Fixed to a trolley's head, this part sets where a swivelling cage stops: at 0, 90, 105 and 120 degrees. Distances run from the head's face and the roll axis. The spindle, 28.5 mm thick, passes through; its flange, 70 mm across, lies 13 to 23 mm out, and the cage's plate follows. A 37 mm bearing must be shut in. The head has four M5 threads on a 26 mm radius at 30, 150, 210 and 330 degrees, and 4 mm dowels 23.5 mm to each side. Before the cage goes on, the screws are reached through four 12 mm holes in the flange, at the same radius and angles. On the cage, an 8 mm plunger pin points inward, 13 mm out, to a radius of 64.5 mm; its body ends at 72.5. A 10 mm stop head at radius 52 reaches in to 17 mm. Pin and stop start at 0 degrees and must each hold 50 N m. Thirty a year.

Lock, end stop and bearing cover all sit round one axis, so one piece milled from 304 plate keeps them true to each other. It is 21 mm thick, which leaves 2 mm to the cage's plate.

The rim has a radius of 72 mm, 0.5 mm short of the plunger's body, and spans only the working angles; elsewhere the hub shrinks to 41 mm to save mass. Four holes of 8.5 mm, 9 mm deep, take the pin. It carries about 730 N over 7.5 mm of length, or 12 MPa. They are drilled in a jig.

A curved track 12 mm wide and 5 mm deep holds the stop head, and its ends limit the swivel to 120 degrees. A recess 72 mm across and 9.5 mm deep clears the flange by 1.5 mm behind. The 33 mm bore passes the spindle and overlaps the bearing's outer ring. The screws are countersunk to stay below the flange.

The model, in CadQuery:

```python
"""Index sector."""

from math import acos, cos, degrees, radians, sin
import cadquery as cq

PLATE = 5
CLEAR = {3: 3.4, 4: 4.5, 5: 5.5, 6: 6.6, 8: 9}
SINK = 2.24  # countersink over thread diameter, ISO 10642
TILT_X = 233
NOSE = 70
ROLL_RANGE = 120
ROLL_HOLES = (0, 90, 105, ROLL_RANGE)
NOSE_X = TILT_X + NOSE
BEARING_LIP = 33
FLANGE_D = 70
FLANGE_PCD = 52
SECTOR_R, SECTOR_HUB, SECTOR_T, SECTOR_SPAN, SECTOR_RECESS = 72, 41, 21, (-12, 132), 9.5
SECTOR_SCREWS, RECESS_D = (30, 150, 210, 330), FLANGE_D + 2  # angles on the flange's circle, behind its access holes
DOWEL_D = 4
DOWEL_Y = 23.5
ROLL_STOP_R, ROLL_STOP_W, ROLL_STOP_D, ROLL_STOP_DEPTH = 52, 12, 10.2, 5  # the track's ends meet a head of ROLL_STOP_D
PLUNGER_HOLE = 8.5
PLUNGER_TRAVEL = 8
PLUNGER_BLOCK = (20, 25, 46)
CAGE_REAR = 331
SIDES = (-1, 1)  # near, far


def polar(radius, angle):
    return radius * cos(radians(angle)), radius * sin(radians(angle))


def stop_track(plane, radius, start, swing, width, pin):
    """Outline of a curved slot that is wider than its pin, and whose ends stop it after `swing` degrees."""
    loose = degrees((width - pin) / 2 / radius)
    a, b, middle = start + loose, start + swing - loose, start + swing / 2
    outer, inner = radius + width / 2, radius - width / 2
    return (
        plane.moveTo(*polar(outer, a))
        .threePointArc(polar(outer, middle), polar(outer, b))
        .tangentArcPoint(polar(inner, b), relative=False)
        .threePointArc(polar(inner, middle), polar(inner, a))
        .tangentArcPoint(polar(outer, a), relative=False)
        .close()
    )


SECTOR_SCREWS_AT = [polar(FLANGE_PCD / 2, angle) for angle in SECTOR_SCREWS]  # x and y from the roll axis
DOWELS_AT = [(s * DOWEL_Y, 0) for s in SIDES]
BACK_X = CAGE_REAR - PLATE  # the back plate's rear face, where the spindle's flange bears
PLUNGER_X = BACK_X - PLUNGER_BLOCK[0] / 2

first, last = SECTOR_SPAN
tangent = degrees(acos(SECTOR_HUB / SECTOR_R))
top = cq.Workplane("XY", origin=(0, 0, SECTOR_T))
recess = cq.Workplane("XY", origin=(0, 0, SECTOR_T - SECTOR_RECESS))

sector = (
    cq.Workplane("XY")
    .moveTo(*polar(SECTOR_R, first))
    .threePointArc(polar(SECTOR_R, 90), polar(SECTOR_R, last))
    .lineTo(*polar(SECTOR_HUB, last + tangent))
    .threePointArc(polar(SECTOR_HUB, (first + last) / 2 + 180), polar(SECTOR_HUB, first - tangent))
    .close()
    .extrude(SECTOR_T)
)

# the stop screw's track
track = stop_track(top, ROLL_STOP_R, 0, ROLL_RANGE, ROLL_STOP_W, ROLL_STOP_D).extrude(-ROLL_STOP_DEPTH)
sector = sector.cut(track)

sector = (
    sector.copyWorkplane(top)
    .pushPoints([(0, 0)])
    .cboreHole(BEARING_LIP, RECESS_D, SECTOR_RECESS)
    .copyWorkplane(recess)
    .pushPoints(SECTOR_SCREWS_AT)
    .cskHole(CLEAR[5], SINK * 5, 90)
    .copyWorkplane(recess)
    .pushPoints(DOWELS_AT)
    .hole(DOWEL_D)
)

for angle in ROLL_HOLES:
    x, y = polar(SECTOR_R, angle)
    plane = cq.Plane(origin=(x, y, PLUNGER_X - NOSE_X), xDir=(-y, x, 0), normal=(x, y, 0))
    sector = sector.cut(cq.Workplane(plane).circle(PLUNGER_HOLE / 2).extrude(-(PLUNGER_TRAVEL + 1)))

result = sector
```
